Needed: the housing for one end of a short lift shaft, two per machine, 600 a year. Both ends should use the same part. The datum is the shaft axis, 52.5 mm above a flat aluminium deck.

- The ball bearing is 32 mm outside and 9 mm wide. Its inner ring is pressed against a shaft collar that ends 12 mm from the shaft's middle. Its outer ring must be able to slide.
- At one end a wave washer, 1.6 mm high when fitted, sits behind the bearing and takes up end play.
- Pulley hubs start 28 mm from the shaft's middle on both sides. A guard roof lies 23.5 mm above the axis.
- Loads: at one end 1,040 N upward from the lift belt and 270 N sideways from the motor belt; at the other 570 N sideways from the motor belt and 490 N downward from the lift belt. Both pulleys overhang, so each belt loads both blocks.
- The shaft must return to the same line after service.

Two pulls set the shape: one lifts the block off the deck, the other tips it. I mill it from 6061, 56 mm wide and 14 mm thick, which fits between collar and pulley hub.

The seat is bored to 32.02 mm, so the outer ring slides. It is 9.8 mm deep: the 9 mm bearing plus half the washer's height. With both blocks set 0.8 mm to one side, the bearing bottoms in one and leaves 1.6 mm for the washer in the other. One part therefore serves both ends. A 27 mm bore clears the shaft and leaves a shoulder for the outer ring.

Two M6 threads in the foot, 20 mm apart, hold it down. At the motor belt's end the sideways pull makes 570 × 52.5 = 30 N m, which puts at most 640 N on the more heavily loaded screw; the downward load relieves it. The lift belt's end is worse: the lift puts 520 N on each screw, and 270 × 52.5 = 14 N m adds about 305 N to one of them, 825 N in all.

Two 4 mm dowel holes, 44 mm apart, keep the line. One is reamed to fit; the other is 4.2 mm, to allow for pitch error. The top corners are rounded to 14 mm.

The part in CadQuery (millimetres):

```python
"""Bearing block, from the shaft's axis at the face where the bearing enters; y points up from the deck, z toward the shaft's middle."""

import cadquery as cq

SIDES = (-1, 1)
PITCH = {3: 0.5, 4: 0.7, 5: 0.8, 6: 1, 8: 1.25}
TAP_DRILL = {3: 2.5, 4: 3.3, 5: 4.2, 6: 5, 8: 6.8}
SLIP = 0.03
CELL = 30
WHEEL_D = 125
AXLE_Z = WHEEL_D / 2
PILLOW_H = 70
FRAME_Z = AXLE_Z + PILLOW_H
FRAME_TOP = FRAME_Z + CELL
DECK_T = 10
DECK_TOP = FRAME_TOP + DECK_T
LIFT_SHAFT_Z = 225
SHAFT_BEARING = (15, 32, 9, 20.4)
WAVE_H = 1.6
BLOCK_W, BLOCK_T, BLOCK_CROWN, BLOCK_FOOT, BLOCK_SCREW, BLOCK_DOWEL = 56, 14, 22, LIFT_SHAFT_Z - DECK_TOP, 10, 22
BLOCK_BORE, BLOCK_LEAD_IN, BLOCK_SEAT_D, BLOCK_SEAT_L = 27, 0.5, SHAFT_BEARING[1] + 0.02, SHAFT_BEARING[2] + WAVE_H / 2


def drill_blind(x, d, depth, pilot=None):
    """Tapped (or, with its pilot drill named, reamed) to depth; the drill goes on beyond and ends in its point."""
    pilot, beyond = (pilot, 0.5) if pilot else (TAP_DRILL[d], 3 * PITCH[d])
    foot = (x, -BLOCK_FOOT, -BLOCK_T / 2)
    drill = (
        cq.Workplane("XY", origin=foot)
        .polyline([(0, 0), (pilot / 2, 0), (pilot / 2, depth + beyond), (0, depth + beyond + 0.3 * pilot)])
        .close()
        .revolve(360, (0, 0), (0, 1))
    )
    return cq.Workplane("XZ", origin=foot).circle(d / 2).extrude(-depth).union(drill)


housing = (
    cq.Workplane("XY", origin=(0, -BLOCK_FOOT, -BLOCK_T))
    .box(BLOCK_W, BLOCK_FOOT + BLOCK_CROWN, BLOCK_T, centered=(True, False, False))
    .edges("|Z and >Y")
    .fillet(14)
    .faces(">Z")
    .workplane(origin=(0, 0, 0))
    .cskHole(BLOCK_SEAT_D, BLOCK_SEAT_D + 2 * BLOCK_LEAD_IN, 90, depth=BLOCK_SEAT_L)
    .faces(">Z")
    .workplane(origin=(0, 0, 0))
    .hole(BLOCK_BORE, BLOCK_T)
)
for s in SIDES:
    housing = housing.cut(drill_blind(s * BLOCK_SCREW, 6, 13))
for s, d, pilot in ((-1, 4 + SLIP, 3.8), (1, 4.2, 4.2)):  # one dowel locates, the other has room for the pitch error
    housing = housing.cut(drill_blind(s * BLOCK_DOWEL, d, 10, pilot))

result = housing
```
